- Stiffens a patrol robot's 5 mm aluminium deck plate on the outboard side of a steered wheel's housing. It completes a frame of ribs on top of the plate.
- Datum: steering axis at the plate's top; x outboard, y towards the robot's end.
- Housing: 72 mm diameter, on the axis.
- Two cross ribs, 4 mm thick and 34 mm high, centred on y = ±42, end at x = 40 and must be closed off there.
- Inner rib, 34 mm high, has its outboard face at x = −40 and keeps full height to y = ±125. The frame must close onto it on the +y side.
- Under the plate a wall runs along x at about y = −146, and ends outboard at x = 19. Load must be carried across it.
- Worst load: 3 kN fore and aft, 210 mm below the plate with the wheel at full droop, so 630 N·m into the frame; or 3.75 kN upward.
- Neighbouring corners of the robot are mirror images.
- 240 a year.

The plate is weak in bending, so the rib stands on edge. A strip 4 × 34 mm has 4 × 34³ / 12 = 13,100 mm⁴, as much as a 1.26 m width of the 5 mm plate.

One strip does the whole outboard side. Its 88 mm middle closes both cross ribs at x = 40 and clears the housing by 4 mm. One leg, 170 mm long, bends inboard by 25° and runs some 55 mm past the wall under the plate, so the load reaches that wall. The other leg bends by 50° and is 102 mm long, which brings its end onto the inner rib where that still has full height.

Laser cutting and two brake bends need no tool of their own. I choose 6061 in the T4 temper, because T6 is prone to crack at a 5 mm inside radius in this thickness. The strip is symmetrical about its mid-height, so turned over it fits the mirrored corners, and one part number serves all four.

CAD program (OpenSCAD, mm):

```openscad
/*
Outer rib. One leg crosses the wall under the plate, and the other ends on the inner rib. Turned over, it serves the other hand.

Drawn lying flat: x points up, y towards the robot's end, and z inboard. The origin is on the outboard face at mid-height: 44 outboard of the steering axis, and 17 above the plate's top.
*/

$fn = 96;

RIB_T = 4;
RIB_H = 34;
RIB_AT = 42;
OUTER_RIB_LEG = 170;
OUTER_RIB_BENDS = [25, 50];

function inner_radius(t) = t < 4 ? t : 1.25 * t;

// An arc about the bend's axis, starting at the flat's edge.
function bend(way, angle, r) =
    let (n = ceil($fn * angle / 360), centre = RIB_T + inner_radius(RIB_T))
    [for (i = [0:n]) let (a = angle * i / n) [way * (flat + r * sin(a)), centre - r * cos(a)]];

// A bend and its flange: out along the face of radius r0, and back along that of r1.
function flange(way, angle, leg, r0, r1) =
    let (
        there = bend(way, angle, r0),
        back = bend(way, angle, r1),
        n = len(there) - 1,
        reach = leg * [way * cos(angle), sin(angle)]
    )
    concat(there, [there[n] + reach, back[n] + reach], [for (i = [n:-1:0]) back[i]]);

flat = RIB_AT + RIB_T / 2;
closing = OUTER_RIB_BENDS[1];
legs = [
    OUTER_RIB_LEG,
    (2 * RIB_AT - RIB_T - inner_radius(RIB_T) * (1 - cos(closing))) / sin(closing)
];
inner = inner_radius(RIB_T);
outer = inner + RIB_T;

rotate([90, 0, 90])
    linear_extrude(height = RIB_H, center = true)
        polygon(concat(
            flange(1, OUTER_RIB_BENDS[1], legs[1], outer, inner),
            flange(-1, OUTER_RIB_BENDS[0], legs[0], inner, outer)
        ));
```
